The wrist housing hangs in the robot's fork, carries the last axis and encloses a greased mitre pair. Zero is the point where the bend axis (across) and the roll axis (down) meet.

**Far side:** the bend reducer's output face lies at 30 mm. It is 92 mm in diameter, with eight M6 threads on 72 mm and a 6 mm dowel at 36 mm radius. The reducer's fixed case ends at 33 mm.

**Near side:** the fork's face is at 35 mm. On both sides the fork ends round, 69 mm in radius about the bend axis, as does the bend reducer's case; behind, its arms are hollowed to let the barrel below swing 120° each way. A bearing cap closes the housing: flange 124 x 8 mm, spigot 98 x 6 mm, six M4 on 111 mm.

**Below:** the roll reducer seats at 92 mm. Flange 133 mm, pilot 96 x 5 mm, sixteen M5 on 121 mm. It goes in with a bearing housing, whose flange is 66 mm across and 7 mm high and whose 36 mm neck rises to 30 mm below zero, and a mitre gear just under 40 mm across on top.

The bend axis peaks at 300 N m. Fitters renew the grease in place. 300 a year.

Bores on two crossing axes meet in a small, light body, which suits a sand casting in A356 with all seats milled.

It is 66 mm wide, from 32 mm on the far side to 34 mm on the near, so it runs 1 mm clear of its neighbours on each side. A recess 2 mm deep centres it on the reducer's output, and a short slot takes the dowel. The wall there is 9 mm. Its eight M6 screws go in through the open near side before the cap closes it. At 9 kN each, which the cast aluminium under the heads can bear, and a friction of 0.15 they hold 8 × 9 × 0.15 × 36 = 389 N m, 1.3 times the peak.

The lower barrel is 133 mm in diameter, flush with the roll reducer. All that is wider than 66 mm lies at least 72 mm below zero, so it passes 3 mm clear of the fork's round ends. Above its pilot a 68 mm room takes the bearing housing, and a 41 mm way lets the mitre gear pass, so the whole drive goes in from below as one unit. Two threaded ports with 6 mm ways let grease in and out.

The model, in build123d:

```python
"""Wrist housing."""

import math
from functools import cache
from typing import NamedTuple
from build123d import *

X, Y, Z = Vector(1, 0, 0), Vector(0, 1, 0), Vector(0, 0, 1)
PITCH = {3: 0.5, 4: 0.7, 5: 0.8, 6: 1, 8: 1.25, 10: 1.5, 12: 1.75, 16: 2}
CLEARANCE = {3: 3.4, 4: 4.5, 5: 5.5, 6: 6.6, 8: 9, 10: 11, 12: 13.5, 16: 17.5}
COUNTERBORE = {4: 8, 5: 10, 6: 11, 8: 15, 10: 18, 12: 20, 16: 34}
STOCK = 3  # machining stock on castings
DRAFT = 1.5
LEAD_IN = 0.5
PLAY = 0.04
DOWEL, DOWEL_SUNK = 6, 6  # the pin that clocks the housing on the bend reducer's output, and how deep it stands in the housing
ZERO_PIN = 6  # each axis has a reamed hole here and one beside it in the neighbour, which a gauge with two pins joins at its zero
DOWN = (Align.CENTER, Align.CENTER, Align.MAX)


class Holes(NamedTuple):
    """A pattern of holes. at: their mouths; way: out of the metal; kind: drill, ream or tap; head: counterbore, diameter and depth; point: a blind hole ends in the drill's."""
    at: list
    way: Vector
    d: float
    depth: float
    kind: str = "drill"
    through: bool = True
    head: tuple = (0, 0)
    pitch: float = 0
    point: bool = False


class Cut(NamedTuple):
    """A milled face, pocket or bore: the outline round these circles (centre on the floor, radius), from the floor along way.
    cored: the diameter that is open already; fit: a seat of H7 with a lead-in; through: it has no floor."""
    circles: list
    way: Vector
    depth: float
    cored: float = 0
    fit: bool = False
    through: bool = False


def facing(at, way):
    return Plane(origin=at, x_dir=Y if abs(way.X) > 0.9 else X, z_dir=way)


def spots(at, way, places):
    return [facing(at, way).from_local_coords((u, v, 0)) for u, v in places]


def polar(r, degrees):
    return r * math.cos(math.radians(degrees)), r * math.sin(math.radians(degrees))


def bolt_circle(at, way, pcd, count, start=0):
    return spots(at, way, [polar(pcd / 2, start + 360 * k / count) for k in range(count)])


def corners(u, v):
    return [(u, v), (-u, v), (-u, -v), (u, -v)]


def clear(at, way, m, depth, sunk=0):
    return Holes(at, way, CLEARANCE[m], depth, head=(COUNTERBORE[m], sunk) if sunk else (0, 0))


def tapped(at, way, m, depth, through=False, pitch=0, head=(0, 0)):
    return Holes(at, way, m, depth, "tap", through, head, pitch or PITCH[m])


def reamed(at, way, d, depth, through=False, point=False):
    return Holes(at, way, d, depth, "ream", through, point=point)


def bore(floor, way, d, depth, cored=0, fit=False, through=False):
    return Cut([(Vector(floor), d / 2)], way, depth, cored, fit, through)


def pocket(floor, way, w, h, r, depth, through=False):
    return Cut([(p, r) for p in spots(floor, way, corners(w / 2 - r, h / 2 - r))], way, depth, through=through)


def slot(a, b, way, d, depth, through=False):
    return Cut([(Vector(a), d / 2), (Vector(b), d / 2)], way, depth, through=through)


def pin_slot(at, way, along, d, depth):
    """It takes a dowel, and holds it only across the slot, so that it doesn't fight the pilot."""
    return slot(*(Vector(at) - way * depth + along.normalized() * side / 2 for side in (-1, 1)), way, d + PLAY, depth)


def flat_circles(cut):
    """The plane of a cut's floor, and its circles in that plane, anticlockwise."""
    plane = facing(cut.circles[0][0], cut.way)
    flat = [(*tuple(plane.to_local_coords(p))[:2], r) for p, r in cut.circles]
    area = sum(a[0] * b[1] - a[1] * b[0] for a, b in zip(flat, flat[1:] + flat[:1]))
    return plane, flat if area >= 0 else flat[::-1]


def wraps(circles):
    """A line drawn taut round circles (u, v, r), anticlockwise; a negative r is hollow. For each: the angles of the normal where it arrives and leaves."""
    leave = [math.atan2(b[1] - a[1], b[0] - a[0]) - math.acos((a[2] - b[2]) / math.dist(a[:2], b[:2])) for a, b in zip(circles, circles[1:] + circles[:1])]
    return [(a, a + (b - a) % math.tau if c[2] > 0 else a - (a - b) % math.tau) for c, a, b in zip(circles, leave[-1:] + leave, leave)]


def outline(circles, plane=Plane.XY, grow=0):
    """That line as a face on a plane, grown all round."""
    circles = [(u, v, r + grow) for u, v, r in circles]
    if len(circles) == 1:
        u, v, r = circles[0]
        return Face(Wire.make_circle(r, plane.shift_origin(plane.from_local_coords((u, v, 0)))))
    arcs = [[plane.from_local_coords((u + r * math.cos(t), v + r * math.sin(t), 0)) for t in (a, (a + b) / 2, b)] for (u, v, r), (a, b) in zip(circles, wraps(circles))]
    return Face(Wire([e for arc, after in zip(arcs, arcs[1:] + arcs[:1]) for e in (Edge.make_three_point_arc(*arc), Edge.make_line(arc[2], after[0]))]))


def oblong(w, h, r, u=0, v=0):
    return [(u + a, v + b, r) for a, b in corners(w / 2 - r, h / 2 - r)]


def drafted(circles, plane, below, above, draft=DRAFT, grow=0):
    """A prism of that outline, with draft both ways from the plane."""
    levels = sorted({-below, 0, above})
    return Solid.make_loft([outline(circles, plane.offset(h), grow - abs(h) * math.tan(math.radians(draft))).outer_wire() for h in levels], ruled=True)


def spun(profile, plane=Plane.XY):
    """The profile [(r, z), ...] turned about the plane's normal."""
    return Solid.revolve(Face(Wire.make_polygon([plane.from_local_coords((r, 0, z)) for r, z in profile])), 360, Axis(plane.origin, plane.z_dir))


def ridge(at, way):
    """What lies beyond a cast face that crosses the parting at x = 0, and falls away from it to both sides by the draft."""
    fall = 200 * math.tan(math.radians(DRAFT))
    points = [Vector(at) + X * x + way * h - X.cross(way) * 200 for x, h in ((0, 0), (200, -fall), (200, 20), (-200, 20), (-200, -fall))]
    return Solid.extrude(Face(Wire.make_polygon(points)), X.cross(way) * 400)


def cutters(cuts):
    """What milled faces, pockets and bores take away."""
    for cut in cuts:
        plane, circles = flat_circles(cut)
        if cut.fit:
            r = circles[0][2]
            yield spun([(0, 0), (r, 0), (r, cut.depth - LEAD_IN), (r + LEAD_IN, cut.depth), (0, cut.depth)], plane)
        else:
            yield Solid.extrude(outline(circles, plane), cut.way * cut.depth)


def drills(holes):
    """What a pattern of holes takes away. A blind thread is drilled three pitches deeper."""
    r, (head, sunk) = holes.d / 2, holes.head
    profile = [(head / 2, 0), (head / 2, -sunk), (r, -sunk)] if head else [(r, 0)]
    profile += [(r, -holes.depth)]
    if holes.kind == "tap" and not holes.through:
        core = r - holes.pitch / 2
        profile += [(core, -holes.depth), (core, -holes.depth - 3 * holes.pitch)]
    drill = spun([(0, 0), *profile, (0, profile[-1][1] - 0.3 * holes.d * holes.point)])
    return [drill.moved(facing(p, holes.way).location) for p in holes.at]


class Reducer(NamedTuple):
    """A reducer with its own output bearing. Its flange seats on z = 0, the pilot lies below and the output above."""
    od: float
    flange: float
    screws: tuple  # circle, count, thread, first angle
    pilot: tuple  # diameter, depth
    body: tuple  # diameter, height
    output: tuple  # diameter, height
    output_screws: tuple  # circle, count, thread, first angle, depth
    pin: tuple  # the dowel in the output: radius, angle
    shaft: float  # the input, where it passes through
    floor: float = 2  # where the output begins
    sunk: float = 0
    hollow: bool = True
    face_ring: float = 0  # mean diameter of the O-ring in the output face


J5_GEAR = Reducer(138, 27, (124, 12, 5, 15), (110, 15), (138, 27), (92, 30), (72, 8, 6, 22.5, 12), (36, 0), 14, sunk=6, hollow=False, face_ring=85)
J6_GEAR = Reducer(133, 18, (121, 16, 5, 0), (96, 5), (110, 35), (89, 38), (77, 8, 6, 22.5, 12), (38.5, 0), 24, floor=8, hollow=False)
PLUG_D = 10
PLUG_THREAD = 11
GREASE_WAY = 6


def case_screws(gear, at, way):
    pcd, count, _, start = gear.screws
    return bolt_circle(at, way, pcd, count, start)


def output_screws(gear, at, way):
    pcd, count, _, start, _ = gear.output_screws
    return bolt_circle(at, way, pcd, count, start)


def output_pin(gear, at, way):
    return spots(at, way, [polar(*gear.pin)])[0]


def clocking(gear, at, way):
    """The slot in the link that lies on a reducer's output; way: out of that output."""
    pin = output_pin(gear, at, way)
    return pin_slot(pin, -way, pin - Vector(at), DOWEL, DOWEL_SUNK + 0.5)


def plug_port(at, way, depth=PLUG_THREAD, **more):
    return tapped(at, way, PLUG_D, depth, pitch=1, **more)


FORK_R = 69
J5_SEAT = -60
WRIST_FAR, WRIST_NEAR, BARREL_R, BARREL_SHOULDER, J6_SEAT = -32, 34, 66.5, -74.5, -92
J5_FACE = J5_SEAT + J5_GEAR.output[1]
WRIST_WALL, CAP_D, CAP_T, CAP_PILOT, CAP_PCD = -21, 124, 8, 98, 111
NECK_HALF, NECK_TOP, J6_ZERO_WAY = 67.5, -22, Vector(*polar(1, 101.25))
J6_HOUSING_FLANGE = (66, 7)
WRIST_PORTS = [Plane(Rot(0, 0, 11.25) * facing((0, 1 - BARREL_R, -80), -Y).location), Plane(Rot(-60, 0, 0) * Pos(0, 0, FORK_R - 1))]  # the mitre gears' grease
WRIST_CUTS = {
    "near face": pocket((WRIST_NEAR, 0, 2), X, 160, 148, 6, STOCK + 1),
    "cap seat": bore(X * (WRIST_NEAR - CAP_T), X, CAP_D + 0.6, CAP_T, cored=88),
    "cap pilot": bore(X * (WRIST_NEAR - CAP_T - 7), X, CAP_PILOT, 7, cored=88, fit=True),
    "screw seat": bore(X * WRIST_WALL, X, 86, STOCK + 1),
    "far face": pocket((WRIST_FAR, 0, 2), -X, 160, 148, 6, STOCK + 1),
    "J5 pilot": bore(X * J5_FACE, -X, J5_GEAR.output[0], J5_FACE - WRIST_FAR, fit=True),
    "clocking": clocking(J5_GEAR, X * J5_FACE, X),
    "J6 seat": bore(Z * J6_SEAT, -Z, 2 * BARREL_R + 6, STOCK + 3, cored=36),
    "J6 pilot": bore(Z * (J6_SEAT + 5.5), -Z, J6_GEAR.pilot[0], 5.5, cored=36, fit=True),
    "housing room": bore(Z * (J6_SEAT + 13), -Z, J6_HOUSING_FLANGE[0] + 2, 7.5, cored=36),
    "mitre way": bore(Z * -30, -Z, 41, -30 - J6_SEAT - 13, cored=34, through=True)}
WRIST_HOLES = {
    "J5 output": clear(output_screws(J5_GEAR, X * WRIST_WALL, X), X, 6, WRIST_WALL - J5_FACE, sunk=3),
    "cap": tapped(bolt_circle(X * (WRIST_NEAR - CAP_T), X, CAP_PCD, 6, 0), X, 4, 10),
    "J6 case": tapped(case_screws(J6_GEAR, Z * J6_SEAT, -Z), -Z, 5, 9),
    "J5 zero": reamed([Vector(WRIST_NEAR - 16, FORK_R, 0)], Y, ZERO_PIN, 8, point=True),
    "J6 zero": reamed([J6_ZERO_WAY * BARREL_R + Z * (J6_SEAT + 8)], J6_ZERO_WAY, ZERO_PIN, 8, point=True),
    **{f"port {k}": plug_port([p.origin + p.z_dir * 3], p.z_dir, PLUG_THREAD + 2) for k, p in enumerate(WRIST_PORTS)},
    **{f"way {k}": Holes([p.origin], p.z_dir, GREASE_WAY, depth) for k, (p, depth) in enumerate(zip(WRIST_PORTS, (46, 24)))}}


@cache
def wrist_body():
    far, near = WRIST_FAR - STOCK, WRIST_NEAR + STOCK
    with BuildPart() as body:
        foot = BARREL_SHOULDER - 9
        add(drafted(oblong(2 * NECK_HALF, NECK_TOP - foot, 4, 0, (NECK_TOP + foot) / 2), Plane.YZ, -far - 0.5, near - 0.5, draft=1))  # neck, flat in front and behind
        add(spun([(0, foot), (BARREL_R - 0.5, foot), (BARREL_R + 12, NECK_TOP + 1), (0, NECK_TOP + 1)]), mode=Mode.INTERSECT)  # its corners run out into the barrel
        add(spun([(0, far), (FORK_R - 0.7, far), (FORK_R, 0), (FORK_R - 0.7, near), (0, near)], Plane.YZ))
        add(spun([(0, J6_SEAT - 6), (BARREL_R, J6_SEAT - 6), (BARREL_R, BARREL_SHOULDER - 5.5), (BARREL_R - 4.5, BARREL_SHOULDER), (0, BARREL_SHOULDER + 2)]))
        add(ridge(Z * (J6_SEAT - STOCK - 2), -Z), mode=Mode.SUBTRACT)
    return body.part


@cache
def wrist_room():
    with BuildPart() as room:
        add(spun([(0, WRIST_WALL + STOCK), (42, WRIST_WALL + STOCK), (46, WRIST_WALL + STOCK + 4), (46, WRIST_NEAR + STOCK + 1), (0, WRIST_NEAR + STOCK + 1)], Plane.YZ))
        with Locations(Z * -30):
            Cylinder(17, -J6_SEAT - 30 + STOCK + 3, align=DOWN)
    return room.part


blank = wrist_body() - wrist_room()
cuts = WRIST_CUTS
holes = WRIST_HOLES

with BuildPart() as piece:
    add(blank)
    for cutter in cutters((cuts or {}).values()):
        add(cutter, mode=Mode.SUBTRACT)
    for pattern in (holes or {}).values():
        add(drills(pattern), mode=Mode.SUBTRACT)

result = piece.part
```
